Design the back, sides and front edges of a wall-hung panelboard's housing. Datum: middle of the wall face; x across, y up, z forward, in mm.

- Four M12 wall bolts at (±290, ±760) carry the board, 110 kg at most. This part may weigh 45 kg.
- Separate end walls, 682 wide, stand between the sides, outer faces at y = ±813. #10 screws enter them sideways at y = ±798, z = 60 and 232. Their front flanges, 639 wide, lie flush with this part's front at z = 292.
- Trims: 1/4-20 screws from the front at x = ±329.5, y = ±143.5, ±660, ±780.
- Interior: 3/8 in studs at (±275, ±297.5).
- Neutral: 1/4 in studs at (282, 641), (238, 429).
- Earth bars and lug, in metallic contact: 1/4 in studs at x = -295 and -235, y = 426 and 644; and (-175, 480).
- Dry halls, 40 °C.
- 3,000 a year; our presses stop at half a metre.

I make back, sides and front flanges from one sheet, so the housing has no seam along its length. At 1,626 mm it is too long for the presses. It is laser-cut with all its holes, then folded: front flanges first, then the sides.

The sheet is 2 mm thick and 1,303 mm wide when flat: 1,303 x 1,626 x 2 mm³ x 7.85 g/cm³ = 33 kg. In 3 mm it would weigh 50 kg, over the limit. The wall bolts don't ask for more. If only two bolts carry the board, each takes 110 x 9.81 / 2 = 540 N, or 540 / (12 x 2) = 22 MPa on the hole's edge.

Galvanised steel needs no paint in a dry hall, so the earth bars touch bare zinc.

The front flanges are 23 mm wide. That leaves 640 mm between them, and the end walls' flanges fit with 0.5 mm at each side. Their 8.7 mm holes take clinch nuts, because the trims are screwed on from the front. The studs are pressed into the back.

The part in CadQuery (millimetres):

```python
"""Box body. Back, sides and front flanges in one sheet."""

import math
import cadquery as cq


def turned(point, angle, about=(0, 0)):
    """A point after a turn about another, anticlockwise in degrees."""
    c, s = math.cos(math.radians(angle)), math.sin(math.radians(angle))
    x, y = point[0] - about[0], point[1] - about[1]
    return (about[0] + x * c - y * s, about[1] + x * s + y * c)


def on_lever(pivot, point, angle=0):
    """Where a point lies that is given from a pivot and turned about it by that angle."""
    x, y = turned(point, angle)
    return (pivot[0] + x, pivot[1] + y)


SIDES = (1, -1)
ROW = 35  # pole pitch, the unit of the breaker space
UN14_20 = (6.35, 1.27)
UN38_16 = (9.53, 1.588)
CLEAR_10 = 5.6
CLINCH_HOLE = 8.7
BOX_W = 686
BOX_H, BOX_D, BOX_T, BOX_FLANGE = 1626, 292, 2, 23
WALL_HOLES, WALL_HOLE = (580, 1520), 13  # for M12 wall bolts, or eye bolts to lift it by
END_SCREW_IN = 15
END_SCREW_Z = (60, 232)
TRIM_SCREW_X, SIDE_SCREW_Y = 329.5, 143.5
END_TRIM_SCREW_Y = (660, 780)
CROSS_Y = 8.5 * ROW
CROSS_STUD_X = 275
NEUTRAL_AT = (260, 535)
STANDOFF_AT = (22, 106)
GROUND_BARS, EARTH_LUG_AT = [(-295, 535), (-235, 535)], (-175, 480)
WAY_FIXING = 218


def both_sides(points):
    return [(s * x, y) for s in SIDES for x, y in points]


BOX_NUTS = both_sides([(TRIM_SCREW_X, s * y) for s in SIDES for y in (SIDE_SCREW_Y, *END_TRIM_SCREW_Y)])
CROSS_STUDS = both_sides([(CROSS_STUD_X, s * CROSS_Y) for s in SIDES])
STANDOFFS = [(s * STANDOFF_AT[0], s * STANDOFF_AT[1]) for s in SIDES]
NEUTRAL_STUDS = [on_lever(NEUTRAL_AT, at) for at in STANDOFFS]
GROUND_STUDS = [(x, y + s * WAY_FIXING / 2) for x, y in GROUND_BARS for s in SIDES] + [EARTH_LUG_AT]
END_SCREW_Y = BOX_H / 2 - END_SCREW_IN

inside = (
    cq.Workplane("XY", origin=(0, 0, BOX_T))
    .box(BOX_W - 2 * BOX_T, BOX_H, BOX_D - 2 * BOX_T, centered=(True, True, False))
    .edges("|Y")
    .fillet(BOX_T)
)
opening = cq.Workplane("XY", origin=(0, 0, BOX_D / 2)).box(
    BOX_W - 2 * BOX_FLANGE, BOX_H, BOX_D / 2, centered=(True, True, False)
)
back_holes = (
    cq.Workplane("XY")
    .rarray(*WALL_HOLES, 2, 2)
    .circle(WALL_HOLE / 2)
    .pushPoints(CROSS_STUDS)
    .circle(UN38_16[0] / 2)
    .pushPoints(NEUTRAL_STUDS + GROUND_STUDS)
    .circle(UN14_20[0] / 2)
    .extrude(BOX_T)
)
nut_holes = (
    cq.Workplane("XY", origin=(0, 0, BOX_D))
    .pushPoints(BOX_NUTS)
    .circle(CLINCH_HOLE / 2)
    .extrude(-BOX_T)
)
end_screw_holes = (
    cq.Workplane("YZ")
    .pushPoints(both_sides([(END_SCREW_Y, z) for z in END_SCREW_Z]))
    .circle(CLEAR_10 / 2)
    .extrude(BOX_W / 2, both=True)
)

body = (
    cq.Workplane("XY")
    .box(BOX_W, BOX_H, BOX_D, centered=(True, True, False))
    .edges("|Y")
    .fillet(2 * BOX_T)
    .cut(inside)
    .cut(opening)
    .cut(back_holes)
    .cut(nut_holes)
    .cut(end_screw_holes)
)

result = body
```
